Across the front of a robotic mower, just under its top cover, a lamp shows that the machine is awake, and this part is its glowing face. In the mower's frame (x left, y to the tail, z up from the ground) it follows the cover's front edge through (0, −501), (±95, −488) and (±150, −442); at the middle the cover's underside is at z 239.6 and the sill of the frame below at z 229.6, and the frame's side stops stand about 156 mm from the middle. A self-adhesive LED strip, 1.5 mm thick and 3 W, sticks to its back. It meets sun, rain and twigs; 60,000 a year.

The bar has to spread the light of separate LEDs and take knocks at the very front, so I mould it in white, UV-stabilised polycarbonate, 3.5 mm thick; the plain grade yellows and turns brittle in the sun. That thickness also gives its lower edge and ends enough face to be glued to the frame, so there are no screws to cast shadows.

It is 9 mm high. That leaves nearly 1 mm under the cover and a thin glue gap at the sill.

Its face follows the curve of the cover's edge and leans back by about 19 degrees at the middle. The wall is even along the whole length, so it dims the light alike everywhere and the back stays smooth for the strip. The LEDs lie right against it, so they blend into one line only if they sit no further apart than about the wall's 3.5 mm; a strip with a wider pitch shows as spots.

The gate is under the lower edge, where the frame hides its mark.

The part in CadQuery (millimetres):

```python
"""Light bar."""

import math
import cadquery as cq

HEIGHT, CREST_Y, CROWN_R = 307, 50, 2000  # the back is highest at CREST_Y and crowned across
BACK_FALL, BACK_EASE = 3.9e-4, 3.2e-7  # its fall toward the nose, by the square and the cube of the distance
RIM_DROP = 3  # the rim that carries the top cover lies so far under the back
COVER_FRONT = [(0, -501), (57, -499), (95, -488), (123, -469), (150, -442), (168, -420)]
BAR_HALF, BAR_HEIGHT = 156, 9  # the light bar


def slope(degrees):
    return math.tan(math.radians(degrees))


def across(half):
    """A whole line from its left half, which starts in the middle."""
    return [(-p[0], *p[1:]) for p in half[:0:-1]] + list(half)


def faired(lines, steps=3):
    """Feature lines through the same stations, with more points on each."""
    marks = [0.0]
    for k in range(1, len(lines[0])):
        marks.append(marks[-1] + sum(math.dist(line[k - 1], line[k]) for line in lines) / len(lines))
    fine = [a + (b - a) * i / steps for a, b in zip(marks, marks[1:]) for i in range(steps)] + marks[-1:]
    curves = [cq.Edge.makeSpline([cq.Vector(*p) for p in line], parameters=marks) for line in lines]
    return [[curve.positionAt(u, mode="parameter") for u in fine] for curve in curves], fine


def sunk(lines, depth):
    """The two feature lines, moved square to the band between them into the body."""
    last, moved = len(lines[0]) - 1, []
    for line in lines:
        moved.append([])
        for k, point in enumerate(line):
            run = line[min(k + 1, last)] - line[max(k - 1, 0)]
            normal = (lines[1][k] - lines[0][k]).cross(run).normalized()
            moved[-1].append(point + normal * depth)
    return moved


def walled(curves):
    """The solid inside a ring of curves: those of its outside, then those of its inside on the way back."""
    faces = [cq.Face.makeRuledSurface(a, b) for a, b in zip(curves, curves[1:] + curves[:1])]
    for ends in ([c.startPoint() for c in curves], [c.endPoint() for c in curves]):
        rungs = [cq.Edge.makeLine(ends[k], ends[-1 - k]) for k in range(len(ends) // 2)]
        faces += [cq.Face.makeRuledSurface(a, b) for a, b in zip(rungs, rungs[1:])]
    return cq.Solid.makeSolid(cq.Shell.makeShell(faces)).fix()


def panel(lines, marks, wall):
    """A wall of even thickness behind the band that joins one feature line to the next."""
    return walled([cq.Edge.makeSpline(line, parameters=marks) for line in lines + sunk(lines, wall)[::-1]])


def back(x, y):
    """Height of the mower's back."""
    run = CREST_Y - y
    return HEIGHT - BACK_FALL * run**2 + BACK_EASE * run**3 - x * x / (2 * CROWN_R)


def brow_lines(rows):
    """Lines under the top cover's front edge; rows give how far each stands forward and lies under the back."""
    plan = across(COVER_FRONT + [(180, -405)])
    return faired([[(x, y - ahead * (1 + (x / 180) ** 2 / 2), back(x, y) - below) for x, y in plan] for ahead, below in rows])


def brow(rows, wall):
    return cq.Workplane(obj=panel(*brow_lines(rows), wall))


def above(line, rise):
    """All above a line across the nose; its underside rises toward the tail by so many degrees."""
    front = [(x, z - (y + 600) * slope(rise)) for x, y, z in line]
    wire = (
        cq.Workplane("XZ", origin=(0, -600, 0))
        .spline(front)
        .lineTo(front[-1][0], 290)
        .lineTo(front[0][0], 290)
        .close()
        .val()
    )
    return cq.Workplane(obj=cq.Solid.extrudeLinear(wire, [], cq.Vector(0, 210, 210 * slope(rise))))


def above_brow(below, half=0):
    """All above a line that follows the top cover's front edge; with half, only between the light bar's ends."""
    whole = above([(x, y, back(x, y) - below) for x, y in across(COVER_FRONT + [(180, -405)])], 1)
    if not half:
        return whole
    between = (
        cq.Workplane("XY", origin=(0, 0, 200))
        .polyline([(-half - 2, -600), (half + 2, -600), (half - 0.5, -390), (0.5 - half, -390)])
        .close()
        .workplane(offset=100)
        .polyline([(-half - 1, -600), (half + 1, -600), (half - 1.5, -390), (1.5 - half, -390)])
        .close()
        .loft(ruled=True)
    )
    return whole.intersect(between)


result = (
    brow([(4.6, 16), (-1, 0)], 3.5)
    .intersect(above_brow(RIM_DROP + BAR_HEIGHT + 0.4, BAR_HALF))
    .cut(above_brow(RIM_DROP + 0.4))
)
```
